A drone's stabilised camera, about 125 g with its motors, hangs from this small carrier, which itself hangs on four silicone damping balls. From the yaw axis, with y fore and aft and the nose toward -y, the balls' 5.5 mm necks sit at (±20, ±12.5) and grip 2 mm; the 23 mm yaw motor is fixed below by two M2 screws at (±5.5, 0), and a cable loom drops into its 5 mm hollow shaft. A 5 mm round post, threaded M3, stands below at (5.4, -14.0) to stop the yaw, and takes about 3 N when the motor drives against it; landings reach 4 g, and 400 sets are built a year.

With the balls made for a 2 mm edge, the natural choice is a flat plate of that thickness. I rout it from phenolic laminate. It is light, and the load is small: 0.125 × 9.81 × 4 = 5 N in a hard landing.

The outline is a plain rectangle of 51 × 36 mm. Its corners are rounded to 5.5 mm about the balls' holes, which leaves an even rim of 2.75 mm round each neck.

A 5 mm hole in the middle continues the motor's hollow shaft, so the loom drops straight in. The two motor holes are 2.3 mm, and the post's hole is 3.2 mm, for a screw from above. The post's hole keeps 2.4 mm of laminate to the front edge, plenty for a stop that sees about 3 N.

The part in build123d (millimetres):

```python
"""Gimbal plate."""

import math
from build123d import *

PLATE = 2
CLEAR_M2 = 2.3
CLEAR_M3 = 3.2
SERVO_BORE = 5
SERVO_PCD = 11
DAMPER_NECK = 5.5
DAMPER_AT = (20, 12.5)
YAW_STOP_R = 15
YAW_STOP_ANGLE = 21


def turned(point, degrees):
    c, s = math.cos(math.radians(degrees)), math.sin(math.radians(degrees))
    return (point[0] * c - point[1] * s, point[0] * s + point[1] * c)


def four(point):
    return [(sx * point[0], sy * point[1]) for sy in (1, -1) for sx in (1, -1)]


def flat_piece(sketch, thickness=PLATE):
    with BuildPart() as piece:
        extrude(sketch, thickness, dir=(0, 0, 1))
    return piece.part


SERVO_HOLES = [(0, side * SERVO_PCD / 2) for side in (1, -1)]
YAW_PIN_AT, YAW_POST_AT = (turned((YAW_STOP_R, 0), YAW_STOP_ANGLE + a) for a in (0, -90))  # the second is the stop post's place on this plate; the first, for the pin that turns with the camera and meets the post, is not used here


def servo_face():
    with BuildSketch() as holes:
        Circle(SERVO_BORE / 2)
        with Locations(*SERVO_HOLES):
            Circle(CLEAR_M2 / 2)
    return holes.sketch


x, y = DAMPER_AT[0] + 5.5, DAMPER_AT[1] + 5.5
with BuildSketch() as plan:
    RectangleRounded(2 * x, 2 * y, 5.5)
    add(Rot(0, 0, 90) * servo_face(), mode=Mode.SUBTRACT)
    with Locations(*four(DAMPER_AT)):
        Circle(DAMPER_NECK / 2, mode=Mode.SUBTRACT)
    with Locations(YAW_POST_AT):
        Circle(CLEAR_M3 / 2, mode=Mode.SUBTRACT)

result = flat_piece(plan.sketch)
```
